The control board of a servo lies over a lid of anodised aluminium, whose thin skin is soon scratched through, and its solder tails must never touch the metal, even if the lid is dented or a tail is left long. We need something between them.

The lid's pocket is eight-sided, 34.4 × 15.2 mm, with its corners cut by 4.45 mm and then rounded to 2.1. The longest tails end 0.9 mm above the pocket's floor. A soft heat pad, 16 × 8 mm, is stuck straight to the floor, 3.45 mm from the pocket's middle along its length, toward the end where the lid's raised lip is left open, and must keep its full contact with the metal. The supply is 8.4 V, and the lid may reach 70 °C.

At 8.4 V any sound film insulates; what counts is that it isn't pierced and takes little room. PET of 0.25 mm does both and leaves 0.65 mm under the longest tails. It also stands 70 °C.

A flat film is die-cut, with a cheap steel-rule tool, and stuck to the pocket's floor.

The outline follows the pocket at a distance of 0.3 mm, so the film is 33.8 × 14.6 mm and drops in without curling up at the walls. Its corners are rounded to match.

A window of 17 × 9 mm lets the heat pad lie straight on the lid, with 0.5 mm to spare on every side for placing by hand. The window's corners have a 1 mm radius, so that the film doesn't tear there. The film also drops in turned end for end; the window would then lie 6.9 mm from its place and uncover the metal under three of the tails. So the film is stuck in with its window toward the open end of the lid's lip.

The model, in build123d:

```python
"""Insulator."""

import math
from collections import namedtuple
from build123d import *

BACKLASH = 0.015
MOTOR_BACKLASH = 0.045  # the first wheel's teeth leave room for the motor's play in its bore
Teeth = namedtuple("Teeth", "module count shift topped thinned", defaults=[0, BACKLASH])  # topped: turned off the tips, in modules, so that they keep a land
MOTOR_PINION, WHEEL_1 = Teeth(0.3, 8, 0.5, 0.15), Teeth(0.3, 50, -0.5, 0.05, MOTOR_BACKLASH)
PINION_3, OUTPUT_WHEEL = Teeth(0.5, 10, 0.4, 0.15), Teeth(0.5, 32, -0.4)
OUT_X = -9.6
CENTRE_X = OUT_X + OUTPUT_WHEEL.module * (OUTPUT_WHEEL.count + PINION_3.count) / 2
MOTOR_X = CENTRE_X + WHEEL_1.module * (WHEEL_1.count + MOTOR_PINION.count) / 2
ROOM = 8.5
ROOM_R = 3
INSULATOR_T = 0.25
INSULATOR_HALF = 7.3
BRIDGE_X = -3.45
HEAT_PAD_L = 16
HEAT_PAD_W = 8


def room_outline(half):
    """The eight-sided outline of the room inside, at a half width."""
    with BuildSketch() as outline:
        Rectangle(MOTOR_X - OUT_X + 2 * half, 2 * half)
        chamfer(outline.vertices(), half * (1 - math.tan(math.radians(22.5))))
        fillet(outline.vertices(), ROOM_R + half - ROOM)
    return outline.sketch


def insulator_outline():
    with BuildSketch() as outline:
        add(room_outline(INSULATOR_HALF))
        with Locations((BRIDGE_X, 0)):
            RectangleRounded(HEAT_PAD_L + 1, HEAT_PAD_W + 1, 1, mode=Mode.SUBTRACT)
    return outline.sketch


with BuildPart() as part:
    extrude(insulator_outline(), INSULATOR_T)

result = part.part
```
